Between the two steel poles of an air-driven magnetic gripper there must be a wall that flux avoids and air cannot pass. It also carries the centre pole. From the poles' common front face, rearward:

- The outer pole has an opening of 13 mm down to 0.5 mm, then a seat of 14.5 mm down to 2.15 mm.
- The centre pole has a foot of 7.61 mm from 0 to 1.6 mm, then a collar of 9 mm to 2.15 mm.
- The magnet piston stops at 2.65 mm and can press 0.2 mm further.

Air behind the wall reaches 0.9 MPa. With the piston's thrust and the sheet's pull, the forward load is at most 230 N. A workpiece may push the centre pole back with 100 N. The front is exposed to oily sheet at -10 to 60 °C. We build 3,000 grippers a year, with one each.

Steel here would short the two poles, so the ring is non-magnetic. Aluminium 6061-T6 does that, turns easily and can be anodised and sealed against oil.

The large load is forward, so both joints get shoulders that face it. The ring enters from the rear and rests on the outer pole's ledge with a step at 0.5 mm. The centre pole enters from the rear too, and its collar rests in a 9.3 mm counterbore at 1.6 mm. Only the 100 N push works against the press fits. The outside is 14.51 mm for a 14.5 mm seat, and the hole is 7.6 mm for a 7.61 mm foot: 0.01 mm tight each, before coating. Both press diameters are turned in one chucking, so the poles stay concentric. Turned metal pressed on metal can still leak air, so both press joints are also sealed with anaerobic adhesive.

The nose is 12.9 mm in a 13 mm opening. Sealant fills that joint flush with the face. The rear ends at 2.15 mm, 0.5 mm from the piston.

The model, in CadQuery:

```python
"""Joining ring."""

import cadquery as cq

LEAD = 0.3  # lead-in chamfer
THIN_EDGE = 0.15  # broken edge at the nose's front and where the hole meets the counterbore
BOND = 0.1  # room for adhesive, on the diameter
JOINING_D, JOINING_T, LEDGE_D, LEDGE_T = 14.5, 2.15, 13, 0.5
FOOT_D = 7.6
FOOT_T = 1.6
COLLAR_SEAT_D = 9.3
RING_PRESS = 0.01

nose_d, outer_d = LEDGE_D - BOND, JOINING_D + RING_PRESS  # sealant fills the joint round the nose, flush with the face

nose = cq.Workplane("XY").circle(nose_d / 2).extrude(LEDGE_T).faces("<Z").edges().chamfer(THIN_EDGE)
flange = (
    cq.Workplane("XY", origin=(0, 0, LEDGE_T))
    .circle(outer_d / 2)
    .extrude(JOINING_T - LEDGE_T)
    .faces("<Z")
    .edges()
    .chamfer(LEAD)
)

ring = (
    flange.union(nose)
    .faces(">Z")
    .workplane(origin=(0, 0, JOINING_T))
    .cboreHole(FOOT_D, COLLAR_SEAT_D, JOINING_T - FOOT_T)
)

# the hole's edge in the counterbore's floor
ring = ring.faces("|Z").faces(">Z[-2]").edges(cq.selectors.RadiusNthSelector(0)).chamfer(THIN_EDGE)

result = ring
```
